- Closes the lower end of a steel tube that houses a motor, and passes the leg's thrust from the tube to a joint fork below.
- Datum: the tube's axis and lower end. Tube bore 106.3.
- The motor's back is 14 above the lower end.
- Below sits the fork's base, 52 along X and 86.2 along Y, with four M8 threads, 12 deep, on 34 × 32. Its two ears press at Y ±36.6.
- Four leads in a sleeve 17.8 across leave the tube 44 from the axis, at 143° from X.
- Thrust: 5.4 kN, half on each ear.
- Needed: 600 a year, for indoor use.

This is a flat disc with holes, so it is laser cut from S235 and welded into the tube. At 105.9 mm across it drops in with 0.2 mm all round.

Height decides the thickness. With 8 mm of plate, the 4.4 mm heads of M8 button screws end 1.6 mm below the motor. The ears press 16.5 mm from the tube's wall. Over the fork's 52 mm width that makes 2,700 × 16.5 / (52 × 8² / 6) = 80 MPa, which the steel bears.

Four 9 mm holes match the fork, and 20 mm screws fill its 12 mm threads.

The lead sleeve reaches 52.9 mm from the axis, practically to the tube's wall. A closed hole would leave no rim there, so an 18 mm notch runs out through the disc's edge. Its inner end just misses the fork's base, which keeps its full support.

The part in OpenSCAD (millimetres):

```openscad
// Motor floor.

$fn = 192;

CLEAR_M8 = 9;
FORK_HOLES = [34, 32];
TUBE_BORE = 106.3;
FLOOR_T = 8;

LEAD_NOTCH = [44, 143];  // radius, angle
NOTCH_W = 18;

module lead_notch() {
    rotate(LEAD_NOTCH[1])
        hull()
            for (r = [LEAD_NOTCH[0], LEAD_NOTCH[0] + 20])
                translate([r, 0])
                    circle(d = NOTCH_W);
}

module fork_holes() {
    for (i = [-1, 1], j = [-1, 1])
        translate([i * FORK_HOLES[0] / 2, j * FORK_HOLES[1] / 2])
            circle(d = CLEAR_M8);
}

module floor_plate() {
    linear_extrude(height = FLOOR_T)
        difference() {
            circle(r = TUBE_BORE / 2 - 0.2);
            lead_notch();
            fork_holes();
        }
}

floor_plate();
```
